- The lid that carries a pool cleaner's two felt bags, and lifts out with them by hand for rinsing.
- Datum: the robot's centre, z = 0 at the top edge of the tub on which it lies. The tub is 318 × 348 mm inside.
- Shell round it: 324 × 441 mm outside, 2.5 mm thick, with a hollow at each end for fingers (|x| below 79, |y| above 184).
- Bags: PP felt, welded underneath. Pockets pass up through the lid at x = 16 to 146. Ten are 18 mm wide at 24 mm pitch, down from y = 160; one runs from y = -80 to -160. The other bag is the same, turned 180 degrees. An inlet flap in the tub swings up into each wide pocket, to z = 38, so nothing may cross its opening.
- A push-on seal for a 1.8 mm wall must stand 6.1 mm inside the shell's skin. The shell's ribs press on it at z = 12.5.
- A fixed screen lies at z = 32 for |x| below 40.
- Load: upward, 0.07 bar if the bags blind fully.
- 20,000 a year.

PP welds to the felt and stands pool water, and one moulding can hold both bags. The plate is 2 mm thick with 22 openings. Round it stands a 1.8 mm rim up to z = 11.5, just under the shell's ribs, which squeeze the seal by 0.5 mm.

The lift is the hard part. Ribs 8 mm high stand between the openings, and a central spine rises to 0.3 mm below the screen, so the frame bears there as well as at its rim. A rib on the 24 mm pitch then carries 0.17 N/mm over 150 mm, which gives about 16 MPa. The rib beside the wide opening takes the load of up to 55 mm of width: 0.385 N/mm, or 1080 N mm at the middle of its span. At 8 mm high its section modulus would be 30 mm³, which gives about 36 MPa, and PP yields at about 30. The ribs on both sides of each wide opening therefore stand 14 mm high. That makes 77 mm³ and brings them down to about 14 MPa. The rib at each end of the frame keeps this height on both sides of the spine, so that it crosses the spine without a step, and slopes down only near the rim. By this sum the ribs hold with fully blinded bags, but this needs a test.

Eight tapered fins reach 7 mm into the tub and centre the frame. The spine is the handle from above. A keel 70 mm long does the same from below, if the frame stays in the shell. The mould parts at the underside.

The part in CadQuery (millimetres):

```python
"""Filter frame. A lid on the tub, with a slot for each pocket; tapered fins centre it. Its spine bears up against the motor screen.
It is lifted off the tub by the spine, or pulled out of the shell by the keel.
Here z is measured from the pool's floor: the tub's top edge, the brief's z = 0, lies at z = 90."""

from math import atan2, cos, radians, sin, sqrt, tan
import cadquery as cq

WALL = 2.5
DRAFT = 0.6  # degrees, on ribs, bosses and bores
LEAN = tan(radians(DRAFT))
HALF_W, HALF_L, END_R, CORNER_R = 162, 226, 580, 24
SCOOP_X = 79
SCOOP_Y = 184
SCOOP_R = 300
SCOOP_CORNER_R = 37
LAP, LAP_PLAY, LAP_Z = 1.3, 0.35, 90  # lap joint between shell and chassis
GUIDE_LEAD = 3
FLOOR_Z = 28
FLOOR_HALF_L = 168
TUB_HALF_L = 176.5
SCREEN_LOW_Z = 122
FRAME_T, FRAME_RIM, FRAME_RIM_T, FRAME_RIM_Z = 2, 6.1, 1.8, 101.5  # the rim lies FRAME_RIM inside the shell's skin
FRAME_Z = LAP_Z + FRAME_T
FRAME_RIB_H, FRAME_RIB_END_H, SPINE_HALF, FIN_AT, FIN_DEPTH = 8, 3.5, 60, (120, 85), 7
WIDE_RIB_H = 14  # beside the wide openings, where a rib takes the load of up to 55 mm of width
KEEL_HALF, KEEL_Z = 35, 72
POCKET_FOOT = (16, 146)
POCKETS = 10
POCKET_PITCH = 24
POCKET_GAP = 6
POCKET_END = 160


def lofted(*wires):
    return cq.Workplane(obj=cq.Solid.makeLoft(list(wires), True))


def both_sides(points):
    """Half an outline and its mirror image."""
    return [*points, *[(-a, b) for a, b in reversed(points)]]


def post(r, tip, root):
    """A round boss or core pin: radius r at its tip, drafted toward its root."""
    profile = [(0, tip), (r, tip), (r + LEAN * abs(root - tip), root), (0, root)]
    return cq.Workplane("XZ").polyline(profile).close().revolve(360, (0, 0, 0), (0, 1, 0))


def oblong(x0, x1, y0, y1, z):
    return cq.Wire.makePolygon([cq.Vector(x0, y0, z), cq.Vector(x1, y0, z), cq.Vector(x1, y1, z), cq.Vector(x0, y1, z)], close=True)


def rib(x0, x1, y0, y1, tip, root):
    """A rib, pad or pocket: the given size at its tip, drafted toward its root."""
    g = LEAN * abs(root - tip)
    return lofted(oblong(x0, x1, y0, y1, tip), oblong(x0 - g, x1 + g, y0 - g, y1 + g, root))


def plan(half_w, half_l, end_r, corner_r, z, y=0):
    """Straight sides, bowed ends and round corners."""
    cx = half_w - corner_r
    rise = sqrt((end_r - corner_r) ** 2 - cx ** 2)
    cy, way = half_l - end_r + rise, atan2(rise, cx)
    side, middle, end = [(cx + corner_r * cos(a), cy + corner_r * sin(a)) for a in (0, way / 2, way)]
    outline = cq.Workplane("XY", origin=(0, y, z)).moveTo(side[0], -side[1])
    for s in (1, -1):
        outline = (
            outline.lineTo(s * side[0], s * side[1])
            .threePointArc((s * middle[0], s * middle[1]), (s * end[0], s * end[1]))
            .threePointArc((0, s * half_l), (-s * end[0], s * end[1]))
            .threePointArc((-s * middle[0], s * middle[1]), (-s * side[0], s * side[1]))
        )
    return outline.close().val()


def twice(shape):
    """Front and rear, or left and right."""
    return shape.union(shape.rotate((0, 0, 0), (0, 0, 1), 180))


def rim_plan(inset, z):
    return plan(HALF_W - inset, HALF_L - inset, END_R - inset, CORNER_R - inset, z)


def scoop_plan(grow, z):
    """The finger room behind a handle."""
    return plan(SCOOP_X + grow, 70 + grow, SCOOP_R + grow, SCOOP_CORNER_R + grow, z, SCOOP_Y + 70)


def deck(*levels):
    """The outline of the rim less both scoops, through levels of (inset from the rim, inset from the scoops, z)."""
    return lofted(*[rim_plan(inset, z) for inset, _, z in levels]).cut(twice(lofted(*[scoop_plan(grow, z) for _, grow, z in levels])))


def round_frame(*levels):
    """The outline of the filter frame's rim, through levels of (outward, z)."""
    return deck(*[(FRAME_RIM - out + LEAN * (z - FRAME_Z), FRAME_RIM + 0.55 - out + LEAN * (z - FRAME_Z), z) for out, z in levels])


def tub_end(z):
    """The tub's end walls lean out past the axles."""
    return FLOOR_HALF_L + (TUB_HALF_L - FLOOR_HALF_L) * (z - FLOOR_Z) / (LAP_Z - FLOOR_Z)


def pocket_spans():
    """y from, to of the pockets of one bag. The wide one gives the inlet's flap room to open."""
    small = [(POCKET_END - POCKET_PITCH * (k + 1) + POCKET_GAP, POCKET_END - POCKET_PITCH * k) for k in range(POCKETS)]
    return [*small, (-POCKET_END, POCKET_END - POCKET_PITCH * POCKETS)]


def fin(x):
    return lofted(oblong(x - 6, x - GUIDE_LEAD - 1, -0.7, 0.7, LAP_Z - FIN_DEPTH), oblong(x - 6.1, x, -0.8, 0.8, LAP_Z))


edge, scoop = LAP + LAP_PLAY + 0.25, WALL + 1.8
bars = [y0 - POCKET_GAP / 2 for y0, _ in pocket_spans()] + [POCKET_END + POCKET_GAP / 2]
tops = [FRAME_Z + FRAME_RIB_H] * (POCKETS - 1) + [FRAME_Z + WIDE_RIB_H] * 3  # the last three bars: both sides of the wide opening, and the far end
side, end = HALF_W - 0.5 - WALL - 0.3, tub_end(LAP_Z) - WALL - 0.4
ends, reach = FRAME_Z + FRAME_RIB_END_H, (HALF_W - FRAME_RIM - 1, SCOOP_Y - FRAME_RIM - 1.5)
spine = (
    cq.Workplane("YZ")
    .polyline(both_sides([(reach[1] + 1, LAP_Z + 1), (reach[1] + 1, ends), (reach[1] - 5, ends), (SPINE_HALF, SCREEN_LOW_Z - 0.3)]))
    .close()
    .extrude(5, both=True)
)


def bar(top):
    return (
        cq.Workplane("XZ")
        .polyline([(0, LAP_Z + 1), (reach[0] + 1, LAP_Z + 1), (reach[0] + 1, ends), (reach[0] - 5, ends), (reach[0] - 30, top), (0, top)])
        .close()
        .extrude(200, both=True)
    )


frame = (
    round_frame((0, FRAME_Z - 1), (0, FRAME_RIM_Z))
    .cut(round_frame((-FRAME_RIM_T - 0.1, FRAME_Z - 2), (-FRAME_RIM_T + 0.25, FRAME_RIM_Z + 1)))
    .union(deck((edge, scoop, LAP_Z), (edge + 0.02, scoop + 0.02, LAP_Z + 1), (edge + 1, scoop + 1, FRAME_Z)))
    .union(rib(-0.8, 0.8, -reach[1], reach[1], SCREEN_LOW_Z, LAP_Z).intersect(spine))
)
for y, top in zip(bars, tops):
    frame = frame.union(twice(rib(0, reach[0], y - 0.65, y + 0.65, top + 1, FRAME_Z - 1).intersect(bar(top))))
for y0, y1 in pocket_spans():
    pocket = (
        cq.Workplane("XY", origin=(sum(POCKET_FOOT) / 2, (y0 + y1) / 2, LAP_Z - 1))
        .rect(POCKET_FOOT[1] - POCKET_FOOT[0] + 2 * 0.3, y1 - y0 + 2 * 0.3)
        .extrude(FRAME_T + 2)
        .edges("|Z")
        .fillet(3)
    )
    frame = frame.cut(twice(pocket))
for s in (-1, 1):
    frame = frame.union(twice(fin(side).translate((0, s * FIN_AT[1], 0))))
    frame = frame.union(twice(fin(end).rotate((0, 0, 0), (0, 0, 1), 90).translate((s * FIN_AT[0], 0, 0))))
# the keel, with the stub of the sprue
frame = frame.union(rib(-0.8, 0.8, -KEEL_HALF, KEEL_HALF, KEEL_Z, LAP_Z)).union(post(2, KEEL_Z, LAP_Z))

result = frame
```
